A laser scanner spins on top of a cleaning robot and needs a guard that hides as little of its view as possible. Take the scanner's axis and the cap's seat as datum, in mm, with 90° forward. The scanner is 30.5 in radius, ends 21.8 above the seat, and looks out between heights 8 and 15.5. Its laser and its lens sit side by side, 21 apart, and it measures only while both have a free view. The seat has an opening of radius 33 and three holes for 2.2 screws at radius 41.5, toward 30°, 150° and 270°. A cover panel lies from height 4 to 7, with a hole of radius 37. Below the panel there is room to radius 45.5. Above it, stay under height 30. If the robot wedges itself under a sofa, its wheels push with 27 N, level, against the cap's top. Dry rooms, some dust; 500,000 a year.

The view decides the shape. Three slots of 109° each, from height 7.5 to 16, leave only three posts of 11°, so 33° of the circle is covered. Each post passes the laser and the lens in turn, so the scanner is blind over about 2 × 33 = 66° of each turn. One post stands straight ahead, and the other two point back to the sides.

Each post is about 6.5 mm wide and 2 mm thick. With 27 N shared by three posts 8.5 mm high, each bends with 9 × 4.3 = 39 N mm. Across its thin side that is 39/4.3 = 9 MPa, which ABS bears easily.

The bore of radius 33 clears the spinning head by about 2.5 mm, and the 2 mm roof clears it by 1.2 mm. The foot is 36.7 in radius and fills the panel's hole. Three ears, 2 mm thick, lie under the panel, which hides the screws.

It is injection moulded. Three slides form the slots, whose corners are rounded by 2 mm so that the posts widen at their ends.

The model, in OpenSCAD:

```openscad
// Turret cap, about the scanner's axis. Heights count from the floor under the robot; the cap's seat is at 73.

$fn = 96;
eps = 0.01;

HEIGHT = 98;
CAP_R = 35;
CAP_RING_R = 36.7;
CAP_BORE_R = 33;
// the turret's three slots: heights, half angle
SLOT_Z = [80.4, 89];
SLOT_ANGLE = 54.5;
CAP_POSTS = [90, 210, 330];
SMALL_CLEAR = 2.4;
TURRET_SEAT = 73;
CAP_SCREW_R = 41.5;

// The arc that rounds the corner p between its neighbours a and b.
function rounded(a, p, b, radius, steps = 8) =
    let (
        u = (a - p) / norm(a - p),
        v = (b - p) / norm(b - p),
        half = acos(u * v) / 2,
        inward = (u + v) / norm(u + v),
        centre = p + inward * radius / sin(half),
        middle = atan2(-inward[1], -inward[0]),
        sweep = sign(cross(u, v)) * (90 - half)
    )
    [for (i = [0 : steps])
        let (angle = middle + sweep * (1 - 2 * i / steps))
        centre + radius * [cos(angle), sin(angle)]];

// The wedge that opens opposite a post.
module cap_slot(post) {
    near = 12;
    far = 4 * CAP_R;
    radius = 2;
    spread = tan(SLOT_ANGLE);
    rise = tan(1);

    // one rod along each rounded edge
    rotate([0, 0, post + 180])
        hull()
            for (side = [-1, 1], edge = [[SLOT_Z[0] + 0.1, -1], [SLOT_Z[1], 1]]) {
                along = [1, side * spread, edge[1] * rise];
                translate([
                    near,
                    side * (near * spread - radius / cos(SLOT_ANGLE)),
                    edge[0] + edge[1] * ((near - CAP_R) * rise - radius / cos(1))
                ])
                    rotate([0, acos(along[2] / norm(along)), atan2(along[1], along[0])])
                        cylinder(r = radius, h = (far - near) * norm(along), $fn = 48);
            }
}

// Outlines (radius, height), to be revolved about z.
module cap_room() {
    seat = [CAP_BORE_R, TURRET_SEAT];
    corner = [CAP_BORE_R - 0.4, HEIGHT - 2];
    top = [0, HEIGHT - 2];

    polygon(concat(
        [[0, TURRET_SEAT - eps], [CAP_BORE_R, TURRET_SEAT - eps], seat],
        rounded(seat, corner, top, 1),
        [top]
    ));
}

module cap_outside() {
    low = SLOT_Z[0];
    top = [0, HEIGHT];
    shoulder = [CAP_R - 0.3, HEIGHT];
    foot = [CAP_R, low];
    ring_top = [CAP_RING_R - 0.1, low];
    ring_seat = [CAP_RING_R, TURRET_SEAT];

    polygon(concat(
        [top],
        rounded(top, shoulder, foot, 2.5),
        [foot],
        rounded(foot, ring_top, ring_seat, 0.8),
        [ring_seat, [0, TURRET_SEAT]]
    ));
}

module screw_ear() {
    x0 = CAP_BORE_R + 1;
    x1 = CAP_SCREW_R + 3.4;

    translate([0, 0, TURRET_SEAT])
        linear_extrude(2)
            offset(r = 1.5, $fn = 48) offset(delta = -1.5)
                translate([x0, -3.5]) square([x1 - x0, 7]);
}

difference() {
    union() {
        rotate_extrude($fn = 144)
            difference() {
                cap_outside();
                cap_room();
            }
        for (post = CAP_POSTS)
            rotate([0, 0, post + 180]) screw_ear();
    }
    for (post = CAP_POSTS) {
        cap_slot(post);
        rotate([0, 0, post + 180])
            translate([CAP_SCREW_R, 0, TURRET_SEAT - eps])
                cylinder(d = SMALL_CLEAR, h = 2 + 2 * eps, $fn = 48);
    }
}
```
